The toy cannon of a robot figure needs a cluster of six barrels.

Datum: centre of the rear face; z forward along the barrels.

- Two shell halves clamp the rear end. Their groove runs from z −0.05 to 1.65 and is 20.5 mm in diameter, with flats 18.9 mm apart. In front of it, the opening is 19 mm in diameter as far as z 5.0.
- The cluster must not turn or pull out.
- A band, 3.5 mm long at z 26, and a muzzle sleeve, 15 mm long at z 53, slide on from the front and are bonded. Their bores are made to fit this part; their outsides are about 22 mm in diameter.
- The tip should reach 70 to 80 mm.
- The complete cannon is limited to 26 g and hangs from one fist, so weight out here counts double.

Quantity: 100,000 a year. Expect drops.

Six loose tubes would mean six pieces to line up, so I make one body: a 14.4 mm core with six 6.8 mm barrels two thirds sunk into it, 18.8 mm across and 74 mm long.

Solid, the core alone would weigh π/4 × 13.6² × 74 mm³ × 1.05 g/cm³, about 11 g, too much of the 26. It is therefore a hollow ABS moulding with 1.4 mm walls, formed by one long core from the rear. A core that long and slim could bend under the melt. The 8.8 mm hole in the muzzle end lets the tool hold it there as well.

Inside and outside taper by 0.6° towards the tip, which frees the moulding and lets band and sleeve slide on from the front.

A flange at the rear, 1.6 mm thick and 20.2 mm in diameter, sits in the shells' groove. Its two flats, 18.8 mm apart, stop it from turning.

CAD program (build123d, mm):

```python
"""Barrels."""

import math
from build123d import *

WALL = 1.6
BARRELS_LENGTH = 74
BARRELS = 6
BARREL = 6.8
BARREL_CIRCLE = 12
BARREL_CORE = 14.4
BARREL_WALL, BARREL_DRAFT, MUZZLE_BORE = 1.4, 0.6, 8.8
BARREL_FLANGE, FLANGE_FLATS = 20.2, 18.8
TOP = Plane.XY


def box(u0, u1, v0, v1, *radius):
    return [(u0, v0, *radius), (u1, v0, *radius), (u1, v1, *radius), (u0, v1, *radius)]


def sketch(plane, points, height=0, inset=0):
    """The face inside an outline, set in all round by inset."""
    spots = [Vector(p[0], p[1]) for p in points]
    hand = math.copysign(1, sum(a.cross(b).Z for a, b in zip(spots, spots[1:] + spots[:1])))
    corners = []
    for k, spot in enumerate(spots):
        come, go = (spot - spots[k - 1]).normalized(), (spots[(k + 1) % len(spots)] - spot).normalized()
        turn = math.atan2(come.cross(go).Z, come.dot(go))
        tip = spot + Vector(0, 0, hand).cross(come + go) * (inset / (1 + come.dot(go)))
        if len(points[k]) == 2:
            corners.append([tip])
            continue
        radius = max(points[k][2] - inset * hand * math.copysign(1, turn), 0.2)
        leg = radius * math.tan(abs(turn) / 2)
        corners.append([tip - come * leg, tip + (go - come).normalized() * (radius / math.cos(turn / 2) - radius), tip + go * leg])
    edges = []
    for corner, following in zip(corners, corners[1:] + corners[:1]):
        if len(corner) == 3:
            edges.append(Edge.make_three_point_arc(*corner))
        if (following[0] - corner[-1]).length > 1e-5:
            edges.append(Edge.make_line(corner[-1], following[0]))
    return plane.offset(height) * Face(Wire(edges))


def slope(degrees):
    return math.tan(math.radians(degrees))


def stack(plane, points, levels):
    """An outline lofted through levels (height, inset)."""
    return Solid.make_loft([sketch(plane, points, *level).outer_wire() for level in levels], ruled=True)


def prism(plane, points, start=-200, end=200, draft=0, inset=0):
    """An outline extruded from start to end, narrowing by the draft."""
    if draft:
        return stack(plane, points, [(start, inset), (end, inset + abs(end - start) * slope(draft))])
    return Solid.extrude(sketch(plane, points, start, inset), plane.z_dir * (end - start))


def turned(plane, centre, profile, sweep=360):
    """A profile (radius, height) revolved about the plane's normal."""
    return plane * (Pos(*centre) * Solid.revolve(sketch(Plane.XZ, profile), sweep, Axis.Z))


def rod(plane, centre, diameter, start, end, draft=0):
    return turned(plane, centre, [(0, start), (diameter / 2, start), (diameter / 2 - abs(end - start) * slope(draft), end), (0, end)])


def cut(*tools):
    for tool in tools:
        add(tool, mode=Mode.SUBTRACT)


def cluster(grow=0, start=0, end=BARRELS_LENGTH):
    """The six barrels round their core, as one tapering body."""
    less = 2 * (start * slope(BARREL_DRAFT) - grow)
    tubes = [Rot(Z=360 / BARRELS * (k + 0.5)) * rod(TOP, (BARREL_CIRCLE / 2, 0), BARREL - less, start, end, BARREL_DRAFT) for k in range(BARRELS)]
    return rod(TOP, (0, 0), BARREL_CORE - less, start, end, BARREL_DRAFT) + tubes


with BuildPart() as barrels:
    add(cluster())
    add(rod(TOP, (0, 0), BARREL_FLANGE, 0, WALL) & prism(TOP, box(-FLANGE_FLATS / 2, FLANGE_FLATS / 2, -20, 20)))
    cut(cluster(-BARREL_WALL, 0, BARRELS_LENGTH - WALL), rod(TOP, (0, 0), MUZZLE_BORE, BARRELS_LENGTH - 3, BARRELS_LENGTH + 1))

result = barrels.part
```
